Through this door the operator loads a spark erosion machine's table, and through it, when shut, he watches the cut, at 1,000 to 1,200 mm above the floor. It closes the front and left corner of a 2 mm guard wall, 1,100 x 640 mm outside with 50 mm corners and its top at 1,263 mm; from the table's middle, the opening runs from 230.5 mm forward on the left side round to 426 mm right on the front, above a sill at 879 mm, and a 3 mm rubber seal lies against the wall's inner face and reaches into it by 12 mm at the latch, 13.5 mm at the hinges and 20 mm over the sill. Two hinges with 24 mm leaves have their pins 5 mm outside the left wall, 232 mm forward, a turn latch presses on the last 20 mm of the right edge at 1,167 mm, a drip lip and a corner stiffener are welded inside, and we build 300 a year.

The door has to follow the guard's corner, press its seal and give a view of the sparks. I laser cut it from DC01, bend it and powder coat it after welding. The sheet is 2.5 mm thick where the guard has 2 mm: with the outer faces flush, the door's inner face presses 0.5 mm into the seal along its whole length.

It wraps the corner at 50 mm radius, and leaves 36.5 mm of flat side for the 24 mm hinge leaves. Gaps are 3 mm at the hinges, 2 mm at the latch and 8 mm over the sill, all covered by the seal. The upper edge is free, so 894 mm of it is folded in by 19 mm to keep it straight; the fold stops short of the round corner, where it could not be bent. A window 628 mm wide from 1,040 to 1,240 mm, with 10 mm corners, shows the cut, and a pane closes it from behind. A 9 mm slit at 1,076 mm would miss the cut: from eyes at 1,600 mm, 500 mm before the door, the line through it has fallen to 741 mm at the table's middle, 320 mm behind the door. I ask the pane's designer for a clear one of 652 x 224 x 3 mm, which laps the window by 12 mm all round; the 18 mm of flat sheet between window and upper fold has room for it. The operator sees the cut from 1,000 to 1,200 mm with his eyes at 1,250 mm, seated or bent. Standing, with his eyes at 1,600 mm, he still sees through it only what lies below 1,010 mm at the table's middle, so to watch the cut through the door he must sit or bend.

The part in CadQuery (millimetres):

```python
"""Guard door."""

import math
import cadquery as cq

SHEET = 2
DOOR_GAP = 3
WET_DOOR = 2.5  # thicker than the guard, so that it presses its seal
TRAY = (1100, 640)
TRAY_R = 50
GUARD_TOP = 1263
DOOR_Z = 887
DOOR_EDGE, DOOR_HINGE_Y = 426, -232  # from the table's middle
WINDOW_X, WINDOW_Z, WINDOW_R = (-386, 242), (1040, 1240), 10  # its pane laps it by 12 all round

GUARD_X = TRAY[0] / 2
GUARD_Y = TRAY[1] / 2

edge = DOOR_EDGE - SHEET
hinge_edge = DOOR_HINGE_Y - DOOR_GAP / 2
door = (
    cq.Workplane("XY", origin=(0, 0, DOOR_Z))
    .moveTo(-GUARD_X, hinge_edge)
    .lineTo(-GUARD_X, TRAY_R - GUARD_Y)
    .tangentArcPoint((TRAY_R - GUARD_X, -GUARD_Y), relative=False)
    .lineTo(edge, -GUARD_Y)
    .lineTo(edge, WET_DOOR - GUARD_Y)
    .lineTo(TRAY_R - GUARD_X, WET_DOOR - GUARD_Y)
    .tangentArcPoint((WET_DOOR - GUARD_X, TRAY_R - GUARD_Y), relative=False)
    .lineTo(WET_DOOR - GUARD_X, hinge_edge)
    .close()
    .extrude(GUARD_TOP - DOOR_Z)
)

span = (TRAY_R + 10 - GUARD_X, edge - 20)  # the top edge is folded in
bend = 2 * WET_DOOR
fold_y, fold_z = bend - GUARD_Y, GUARD_TOP - bend
door = door.cut(
    cq.Workplane("XY", origin=(span[0] - SHEET, -GUARD_Y, fold_z))
    .box(span[1] - span[0] + 2 * SHEET, GUARD_Y, bend, centered=False)
)

diagonal = math.sqrt(0.5)
flange = (
    cq.Workplane("YZ", origin=(span[0], 0, 0))
    .moveTo(-GUARD_Y, fold_z)
    .threePointArc((fold_y - bend * diagonal, fold_z + bend * diagonal), (fold_y, GUARD_TOP))
    .lineTo(fold_y + 14, GUARD_TOP)
    .lineTo(fold_y + 14, GUARD_TOP - WET_DOOR)
    .lineTo(fold_y, GUARD_TOP - WET_DOOR)
    .threePointArc(
        (fold_y - WET_DOOR * diagonal, fold_z + WET_DOOR * diagonal),
        (fold_y - WET_DOOR, fold_z),
    )
    .close()
    .extrude(span[1] - span[0])
)
door = door.union(flange)

window = (
    cq.Workplane("XZ")
    .center((WINDOW_X[0] + WINDOW_X[1]) / 2, (WINDOW_Z[0] + WINDOW_Z[1]) / 2)
    .rect(WINDOW_X[1] - WINDOW_X[0], WINDOW_Z[1] - WINDOW_Z[0])
    .extrude(GUARD_Y)
    .edges("|Y")
    .fillet(WINDOW_R)
)
door = door.cut(window)

result = door
```
